- Connects a robot's wheel to its axle for driving, and lets it run free for towing.
- Datum: the wheel web's outer face; positions run outward.
- Axle: 10 mm, with two flats 8 apart from 7.3 outward.
- Wheel, glass-filled nylon: ribs 7.5 high form four slots at 90°, each 6.2 wide, from radius 13.5 to 23.
- Spring: 12.8 outside, seated at 2.5; it pushes outward with about 9 N.
- Knob: two face cams between radii 8.7 and 11.5 hold the piece at 15.3 when coupled, and let it out to 20.3.
- Torque: 3 N m peak, both ways.
- Dusty indoor floors. 6,000 a year, two per robot.

Three jobs meet in one small sliding piece: it takes torque from the flats, hands it to the wheel and follows the cams. At 3 N m the flats see about 3 × 1,500 / (7.3 × 9) = 68 MPa, and the cams rub on it, so it is sintered steel. Its sides all run along the axle, which suits pressing with stepped punches.

Four lugs, 6 wide and 4 deep, reach out to radius 19. Even if only one touches, its load of about 190 N presses the nylon with some 11 MPa. Moved 5 mm out, the lugs stand 1 mm clear of the ribs.

A 17 mm hub passes inside the cams, and two 3 mm wings on it ride on them. The hub gives the flats 7.3 mm of guidance. A pocket 13.4 across and 4.5 deep takes the spring, which saves length.

The part in OpenSCAD (millimetres):

```openscad
/* Coupling. Slides on the axle's flats. The knob's cams hold its lugs in the wheel; turned, they let its spring push it out, and the wheel runs free for towing.
z runs outward from the robot's middle; the wheel web's outer face, the brief's datum, lies at z = 261. */

$fn = 96;

AXLE_D = 10;
AXLE_FLATS = 8;
DOG_X = [264.5, 276.3];
DOG_D = 25;
DOG_HUB = 17;
DOG_WING = [23.6, 3];
DOG_POCKET = [13.4, 4.5];
DOG_LUG = [6, 19, 4];
eps = 0.01;

module patch(size, r = 0) {
    offset(r = r) offset(delta = -r) square(size, center = true);
}

module coupling_outline() {
    circle(d = DOG_D);
    for (a = [0, 90])
        rotate(a) patch([2 * DOG_LUG[1], DOG_LUG[0]], r = 1);
}

module coupling_bore() {
    intersection() {
        circle(d = AXLE_D + 0.04);
        square([AXLE_FLATS + 0.1, 20], center = true);
    }
}

module coupling_hub() {
    circle(d = DOG_HUB);
    patch(DOG_WING, r = 0.8);
}

module dog() {
    height = DOG_X[1] - DOG_X[0];

    translate([0, 0, DOG_X[0]])
        difference() {
            union() {
                linear_extrude(height) coupling_hub();
                linear_extrude(DOG_LUG[2]) coupling_outline();
            }
            translate([0, 0, -eps])
                cylinder(d = DOG_POCKET[0], h = DOG_POCKET[1] + eps);
            translate([0, 0, -eps])
                linear_extrude(height + 2 * eps) coupling_bore();
        }
}

dog();
```
